A drone's arms fold down for transport. A hand-turned catch on top of the body holds each arm up; thrust in flight doesn't load it. Datum: the catch's axis, on the upper face of a 2 mm plate, with 0 degrees pointing along the arm.

- Catch pin on the arm: steel, 5 mm, upright, 13.5 mm outboard, standing 7 mm above the plate. It pulls outward with about 50 N, and 140 N in a hard landing.
- Pivot: a 6 mm shoulder that ends 10 mm above the plate, under a head 10 mm across and 4.5 mm high. A spring washer 10 mm across and 2 mm high lies below the head.
- Plate: an arc slot 3.3 mm wide at 6.4 mm radius, its end centres at 120 and 240 degrees, and 2.1 mm holes at the same radius at plus and minus 45 degrees.
- Round the catch: two screw heads on the plate, 7.6 mm across and 2.2 mm high, 14.5 mm from the axis at plus and minus 90 degrees; the knob turns over them. The body's cover ends 22 mm inboard of the axis.
- A quarter turn frees the arm, with a stop and a click at each end.
- Worked with gloves, outdoors, and easy to see.
- 300 a year.

The pin only has to be kept from moving outward, so the catch is a knob with a lip that turns in behind it. PA12 powder printing builds the hidden groove directly, and red dye makes the knob easy to see.

- **Lip.** The pin runs in a groove of 10 to 16 mm radius, 7.6 mm high. The lip outside it is 4.9 mm thick. Counting only its middle 6.6 mm, a hard landing gives 140 N x 2.6 mm / 26 mm³, about 14 MPa. Ramps at both ends of the lip draw the pin in.
- **Stops.** A curved peg under the knob runs in the plate's slot and ends the turn after 90 degrees.
- **Click.** A pressed-in 3 mm ball stands out by 0.4 mm and drops into the plate's holes. The spring lets the knob rise over the plate between them.
- **Grip.** The knob is about 42 mm long, 20 mm wide over the lip and 10 mm at the tail, so gloves can turn it and its direction shows. Two shallow pockets lie in its top.

CAD program (build123d, mm):

```python
"""Arm lock."""

import math
from build123d import *

PRESS = 0.02
PRINT_PLAY = 0.3
PLATE_T = 2
PIVOT_D = 6
LOCK_H, LOCK_REACH, LOCK_W, LOCK_TAIL_W, LOCK_CLEAR = 18, 21, 21, 9, 3
LOCK_GROOVE, LOCK_RAMP, LOCK_BOSS_D, LOCK_SEAT = (10, 16, 7.6), 12, 18, 8  # inner and outer radius, height; where the ramps begin
LOCK_TRACK_R = 6.4
LOCK_PEG = (120, 30, 3)
DETENT_D = 3
DETENT_BEARING = -45
DETENT_LIFT = 0.4
UP = (Align.CENTER, Align.CENTER, Align.MIN)
Z = Vector(0, 0, 1)
CUT = Mode.SUBTRACT


def boss(d, length, at=(0, 0, 0), along=Z, mode=Mode.ADD):
    with Locations(Plane(at, z_dir=along)):
        Cylinder(d / 2, length, align=UP, mode=mode)


def bore(d, depth, at=(0, 0, 0), along=Z):
    boss(d, depth, at, along, CUT)


def slab(xs, ys, zs, mode=Mode.ADD):
    with Locations(tuple(sum(span) / 2 for span in (xs, ys, zs))):
        Box(*(abs(b - a) for a, b in (xs, ys, zs)), mode=mode)


def polar(r, angle, x=0, y=0):
    return (x + r * math.cos(math.radians(angle)), y + r * math.sin(math.radians(angle)))


def lock_track(turn=0, play=0):
    """The peg under an arm's lock; with the lock's turn, the slot that it runs in."""
    first, arc, wide = LOCK_PEG
    with BuildSketch() as track:
        SlotArc(Edge.make_circle(LOCK_TRACK_R, start_angle=first, end_angle=first + arc + turn), wide + play)
    return track.sketch


inner, outer, height = LOCK_GROOVE
with BuildPart() as lock:
    with BuildSketch(Plane.XY.offset(LOCK_CLEAR)) as plan:
        Polygon((-LOCK_REACH, -LOCK_TAIL_W / 2), (LOCK_REACH, -LOCK_W / 2), (LOCK_REACH, LOCK_W / 2), (-LOCK_REACH, LOCK_TAIL_W / 2), align=None)
        Circle(LOCK_REACH - 0.1, mode=Mode.INTERSECT)
        fillet([v for v in plan.vertices() if abs(v.Y) > 1], 2.5)
    extrude(amount=LOCK_H - LOCK_CLEAR)
    fillet(lock.edges().group_by(Axis.Z)[-1], 1.5)
    with BuildSketch():
        Circle(outer)
        for side, edge in ((1, Align.MIN), (-1, Align.MAX)):  # ramps at both ends of the lip draw the pin in
            Rectangle(outer, outer, rotation=side * LOCK_RAMP, align=(Align.MIN, edge))
        Circle(inner, mode=CUT)
    extrude(amount=height, mode=CUT)  # the catch pin runs in this groove
    boss(LOCK_BOSS_D, LOCK_H - 2)
    extrude(lock_track(), PLATE_T - 0.3, dir=-Z)
    bore(DETENT_D - PRESS, DETENT_D - DETENT_LIFT, (*polar(LOCK_TRACK_R, DETENT_BEARING), 0))
    bore(PIVOT_D + PRINT_PLAY, LOCK_H)
    bore(12.6, LOCK_H, (0, 0, LOCK_SEAT))
    for side, half in ((-1, 2), (1, 4)):
        slab((side * 9, side * 17), (-half, half), (LOCK_H - 4, LOCK_H), CUT)

result = lock.part
```
